A drone's camera looks out of a hollow plastic ball, 55 mm in outer radius with a 2 mm wall. The ball is made in two halves, and the seam passes through the lens's axis. Its two sides, parallel to the seam, are flat and 45 mm apart inside. Where the halves meet they leave a round hole, 41.2 mm in diameter. Design the ring that holds the window in this hole.

The window is coated glass, 34 mm in diameter and 2 mm thick, and will be bonded. The camera's barrel is 31 mm in diameter and ends 41 mm from the ball's centre; don't mask its view. Its front glass, 16 mm in diameter, lies 4 mm inside the barrel's end. The ball turns inside a close well, so nothing may stand further than 57 mm from its centre.

There are no screws to spare near the glass. Stray reflections spoil the picture, rain must stay out, and careless hands will set the ball down on its lens. 200 a year.

The ball closes round the lens anyway, so the halves can hold the ring. I give it a groove, 41 mm in diameter and 3.15 mm wide, and the edges of the hole close into it. The 44 mm flanges on both sides keep it from falling in or out, and a little adhesive seals it.

The ring is 5.7 mm thick and starts 46.5 mm from the ball's centre, which leaves 5.5 mm to the camera's barrel. With the chamfered front edge its furthest point is about 56.5 mm out, inside the 57 allowed.

The bore is 31 mm, as wide as the barrel. The 34 mm window rests on the ledge round it, 1.5 mm wide. Its recess is 2.6 mm deep, so the glass lies 0.6 mm below the rim and the metal touches the ground first.

The view widens ahead of the barrel, so the barrel's width alone doesn't keep the bore out of the picture. The ledge's edge lies 12.6 mm ahead of the camera's front glass and 7.5 mm further out than the edge of that glass. That clears a view up to 30° off the axis, or 60° from corner to corner. Compare this with the camera's widest zoom setting before the ring is made.

Everything is round about one axis, so it's turned from bar. Aluminium takes knocks, and black anodising keeps reflections down.

The part in CadQuery (millimetres):

```python
"""Lens bezel. Its back lies at z = 0. The ball's halves close in its groove."""

import cadquery as cq

BOND = 0.1  # glue line
BEZEL_D = 44
BEZEL_BORE = 31
BEZEL_T = 5.7
BEZEL_GROOVE = (41, 1.4, 3.15)  # diameter, from, width
WINDOW_D, WINDOW_T, WINDOW_SUNK = 34, 2, 0.6
WINDOW_Z = BEZEL_T - WINDOW_SUNK - WINDOW_T

groove_d, groove_from, groove_w = BEZEL_GROOVE
groove = (
    cq.Workplane("XY")
    .workplane(offset=groove_from)
    .circle(BEZEL_D)
    .circle(groove_d / 2)
    .extrude(groove_w)
)
bezel = (
    cq.Workplane("XY")
    .circle(BEZEL_D / 2)
    .extrude(BEZEL_T)
    .faces(">Z")
    .workplane()
    .hole(WINDOW_D + 2 * BOND, BEZEL_T - WINDOW_Z)
    .faces(">Z")
    .edges()
    .chamfer(0.5)
    .faces(">Z")
    .workplane()
    .hole(BEZEL_BORE)
    .cut(groove)
)

result = bezel
```
